- Passes the drive from a gearbox's axle to a clutch gear in a toy car; 200,000 a year.
- Datum: inner end of the axle's hexagon, z outward.
- Axle: hexagon 7 mm over flats, 8 mm long, with an M2.5 thread in its end. The gearbox's nose ends at z -0.2 and doesn't turn.
- Clutch gear: acetal, 34 teeth of module 0.8, 20.5 mm away, normally at z 1.5 to 6.5. When the clutch slips it slides 0.8 mm toward the gearbox and must stay in mesh.
- Reduction from axle to clutch gear: 2:1.
- Torque: 0.05 N m, where the clutch slips, in both directions.
- It must come off again for service.

Two to one against 34 teeth gives 17 teeth of module 0.8. The teeth run from z 0.2 to 7.7, so they still cover the clutch gear when it slides back to z 0.7, and they clear the gearbox's nose by 0.4 mm. The load is small: 0.05 N m at 6.8 mm is 7.4 N.

The bore is a hexagon of 7.1 mm that slips over the axle and takes the torque on its flats. From its corners to the tooth roots 1.7 mm remain. A boss closes the outer end with 1.5 mm of plastic round a 2.8 mm hole, and one M2.5 screw holds the pinion on, so it can be taken off again.

PA6 is the partner for an acetal gear, since the two wear less than a like pair. A plain core forms the hexagon, and the mould opens along the axle.

The part in FreeCAD (millimetres):

```python
"""Twist pinion."""

import math
import FreeCAD as App
import Part
from FreeCAD import Vector


def tan(degrees):
    return math.tan(math.radians(degrees))


def polar(radius, degrees, z=0.0):
    return Vector(radius * math.cos(math.radians(degrees)), radius * math.sin(math.radians(degrees)), z)


THIN = 1.5
DRAFT = 1
FIT = 0.1
AXLE_CLEAR = 2.8
HEX_AF = 7
HEX_L = 8
TWIST_MODULE = 0.8
TWIST_TEETH = 17
TWIST_PINION_Z = 0.2
TWIST_PINION_FACE = 7.5


def teeth(module, count, z, addendum=1.0, thinner=0.02, dedendum=1.25):
    """The outline of an involute gear with a tooth on +x."""
    pitch = module * count / 2
    base, root, tip = pitch * math.cos(math.radians(20)), pitch - module * dedendum, pitch + module * addendum

    def involute(r):
        a = math.acos(min(base / r, 1))
        return math.tan(a) - a

    def half(r):
        return math.degrees((module * math.pi / 2 - thinner) / 2 / pitch + involute(pitch) - involute(r))

    def spline(points):
        curve = Part.BSplineCurve()
        curve.interpolate(points)
        return curve.toShape()

    radii = [root + (tip - root) * k / 4 for k in range(5)]
    step = 360 / count
    edges = []
    for k in range(count):
        mid = step * k
        rising = [polar(r, mid - half(r), z) for r in radii]
        falling = [polar(r, mid + half(r), z) for r in reversed(radii)]
        edges += [
            spline(rising),
            Part.Arc(rising[-1], polar(tip, mid, z), falling[0]).toShape(),
            spline(falling),
            Part.Arc(falling[-1], polar(root, mid + step / 2, z), polar(root, mid + step - half(root), z)).toShape(),
        ]
    return Part.Face(Part.Wire(edges))


def spur(module, count, z, face, thinner=0.02):
    return teeth(module, count, z, thinner=thinner).extrude(Vector(0, 0, face))


def hexagon(across, height):
    corners = [polar(across / math.sqrt(3), 60 * k) for k in range(6)]
    return Part.Face(Part.makePolygon(corners + corners[:1])).extrude(Vector(0, 0, height))


gear = spur(TWIST_MODULE, TWIST_TEETH, TWIST_PINION_Z, TWIST_PINION_FACE, thinner=0.04)

# 10.6 across at the top, growing by the draft toward the gear
high = HEX_L + THIN - TWIST_PINION_FACE
collar = Part.makeCone(10.6 / 2 + high * tan(DRAFT), 10.6 / 2, high, Vector(0, 0, TWIST_PINION_FACE))

pinion = gear.fuse(collar).removeSplitter()
pinion = pinion.cut(hexagon(HEX_AF + FIT, HEX_L))
pinion = pinion.cut(Part.makeCylinder(AXLE_CLEAR / 2, HEX_L + THIN))

result = pinion.removeSplitter()
Part.show(result)
```
